- Carries one side of the lid over a drone's electronics box.
- Its foot stands on a round nut, 8 mm across, with an M3 thread 7.5 mm deep in its top face.
- The lid's underside is 49 mm above that face. An M3 x 6 screw holds the 2 mm lid from above.
- The box's wall runs 8.2 mm from the axis.
- Load: under 20 N in a hard landing, plus the pull from tightening.
- It is screwed in before the lid goes on, with thread lock.
- Outdoors; 60 a year.

The nut below offers a thread, so the post brings its own stud and no loose set screw is needed. The stud is M3 and 6 mm long, so it stays clear of the bottom of a 7.5 mm thread. A relief 2.2 mm in diameter and 1.6 mm wide lets the shoulder seat fully.

That relief decides the material. It has 3.8 mm², which yields at about 1.9 kN in 7075 and at about 1.0 kN in 6061. Tightening could reach the lower figure, so I turn the post from 7075.

The body is 5 mm across and 49 mm long, with 1 mm of metal round the upper thread. It stands well clear of the wall. The top is tapped 5.5 mm deep for the 4 mm that the lid's screw reaches in. It is anodised for use outdoors.

CAD program (CadQuery, mm):

```python
"""Side lid post."""

import math
import cadquery as cq

M3 = 3
M3_CORE = 2.5
DRILL_POINT = 118
STUD_RELIEF = (2.2, 1.6)  # diameter and width behind an M3 stud
BREAK = 0.3
TAP_DEPTH, TAP_DRILL_DEPTH = 5.5, 6.5
BOX_H = 73
LID_POST_D = 5
PILLAR_H = 24
SIDE_STUD = 6


def turned(points):
    """A turned piece, from the (radius, z) points of its half section."""
    return cq.Workplane("XZ").polyline(points).close().revolve(360, (0, 0), (0, 1))


def blind_hole(d, depth, core, drill_depth):
    """A tapped or reamed hole from z = 0 downward, with the drilled hole under it."""
    point = core / 2 / math.tan(math.radians(DRILL_POINT / 2))
    return turned([(0, 0), (0, -drill_depth - point), (core / 2, -drill_depth), (core / 2, -depth), (d / 2, -depth), (d / 2, 0)])


def stud_section(length):
    """An M3 stud under z = 0, from its tip to its relief."""
    neck = STUD_RELIEF[0] / 2
    return [(0, -length), (M3 / 2 - 0.4, -length), (M3 / 2, 0.4 - length), (M3 / 2, -STUD_RELIEF[1]), (neck, -STUD_RELIEF[1]), (neck, 0)]


length = BOX_H - PILLAR_H
r = LID_POST_D / 2
post = turned([*stud_section(SIDE_STUD), (r, 0), (r, length - BREAK), (r - BREAK, length), (0, length)])

result = post.cut(blind_hole(M3, TAP_DEPTH, M3_CORE, TAP_DRILL_DEPTH).translate((0, 0, length)))
```
